- Purpose: close a cable slot in the sheet-metal deck round a vacuum chamber, so that peeled film and small parts do not fall into the drive below.
- Datum: the point where a pressure gauge's cable goes down through the slot.
- The slot is 38 mm wide. Toward the chamber it runs into the deck's round opening, 78 mm from the datum. Away from the chamber it has a round end, 43 mm from the datum.
- The chamber's wall is 82 mm from the datum and must not be touched.
- The deck is 1.5 mm thick with a flat underside, free for at least 20 mm round the slot.
- The cable is about 6 mm thick and has an M8 plug, about 10 mm across, that must pass through. It must not chafe.
- The deck stays near room temperature.
- 25 a year.

A soft flap under the deck closes the slot and gives the cable an edge that does not cut.

I use 2 mm EPDM sheet, laser cut and glued to the deck's underside. At this number a cutting die would not pay.

The flap is 133 × 62 mm with 5 mm corners. It overlaps the slot by 12 mm on both long sides and at the round end, which is the glued border. Toward the chamber it stops level with the deck's opening, 78 mm from the cable. That leaves 4 mm to the chamber's wall.

The cable passes through a plain 14 mm hole. It is larger than the cable needs, because the M8 plug has to go through first. The ring left open round the cable is about 4 mm wide, against 38 mm for the bare slot.

CAD program (OpenSCAD, mm):

```openscad
// Slot seal. A rubber flap under the deck's slot, pierced for the gauge cable.

$fn = 96;

CHAMBER_D = 450;
CHAMBER_R = CHAMBER_D / 2;
GAUGE_REACH = 307;
SLOT_W = 38;
SLOT_REACH = 350;
FLAP_T = 2;
eps = 0.01;

module slab(wide, high, radius, z0, z1) {
    translate([0, 0, z0])
        linear_extrude(z1 - z0)
            offset(r = radius)
                square([wide - 2 * radius, high - 2 * radius], center = true);
}

difference() {
    translate([(SLOT_REACH + CHAMBER_R) / 2 + 8 - GAUGE_REACH, 0, 0])
        slab(SLOT_REACH - CHAMBER_R + 8, SLOT_W + 24, 5, -FLAP_T, 0);
    translate([0, 0, -FLAP_T - eps])
        cylinder(d = 14, h = FLAP_T + 2 * eps);
}
```
